A hand knob with an M8 × 1.25 stud clamps a sliding leg inside an upright steel tube of 26.9 mm diameter and 1.2 mm wall, and this part gives the stud its thread on the outside of that tube. The stud passes square to the tube's axis through a 10 mm hole in its wall and pushes with 1,250 N, some ten times a day. When tight, the back of the knob stands 28.3 mm from the tube's axis; a collar covers the tube down to 29 mm above the stud's axis, and the yearly need is 20,000.

The tube's wall is thinner than one pitch of the thread, so the thread must be added. A turned block would need shaping to the tube; a strip pressed to a U straddles it and suits a progressive die at 20,000 a year.

The strip is 3 mm DC01, soft enough to draw and easy to weld. A neck drawn 2.5 mm inward from the pierced hole makes 5.5 mm of thread, over four turns. It ends 2 mm clear of the tube.

The saddle is 27 mm wide and 21 mm tall. The inner edges of its two feet meet the tube 10.5 mm either side of the middle, where they are welded along their length. Its face is 21 mm from the tube's axis, which leaves 7 mm to the tightened knob. The thread is masked when the base is powder coated.

CAD program (FreeCAD, mm):

```python
"""Boss. Saddle on the upright (along y), tapped M8 along z."""

from math import sqrt

import FreeCAD as App
import Part
from FreeCAD import Vector

TUBE_D = 26.9  # EN 10220 size
BOSS_W, BOSS_H, BOSS_FACE = 27, 21, 21
BOSS_T, BOSS_BEND_R, BOSS_NECK = 3, 2, 2.5  # the neck is drawn from the hole, and tapped
BOSS_FOOT = sqrt((TUBE_D / 2) ** 2 - (BOSS_W / 2 - BOSS_T) ** 2)
THREAD_D = 8


def bent_block(width, top, radius):
    """Block from the foot up to top, its two upper edges along y rounded."""
    block = Part.makeBox(
        width, BOSS_H, top - BOSS_FOOT, Vector(-width / 2, -BOSS_H / 2, BOSS_FOOT)
    )
    bends = [
        e
        for e in block.Edges
        if abs(e.CenterOfMass.z - top) < 1e-6 and abs(e.CenterOfMass.x) > 1e-6
    ]
    return block.makeFillet(radius, bends)


inside = bent_block(BOSS_W - 2 * BOSS_T, BOSS_FACE - BOSS_T, BOSS_BEND_R)
neck_length = BOSS_T + BOSS_NECK
neck_base = Vector(0, 0, BOSS_FACE - neck_length)
neck = Part.makeCylinder((THREAD_D + BOSS_T) / 2, neck_length, neck_base)
hole = Part.makeCylinder(THREAD_D / 2, BOSS_FACE, Vector(0, 0, 1))
boss = (
    bent_block(BOSS_W, BOSS_FACE, BOSS_BEND_R + BOSS_T)
    .cut(inside)
    .fuse(neck)
    .removeSplitter()
    .cut(hole)
)

result = boss
Part.show(result)
```
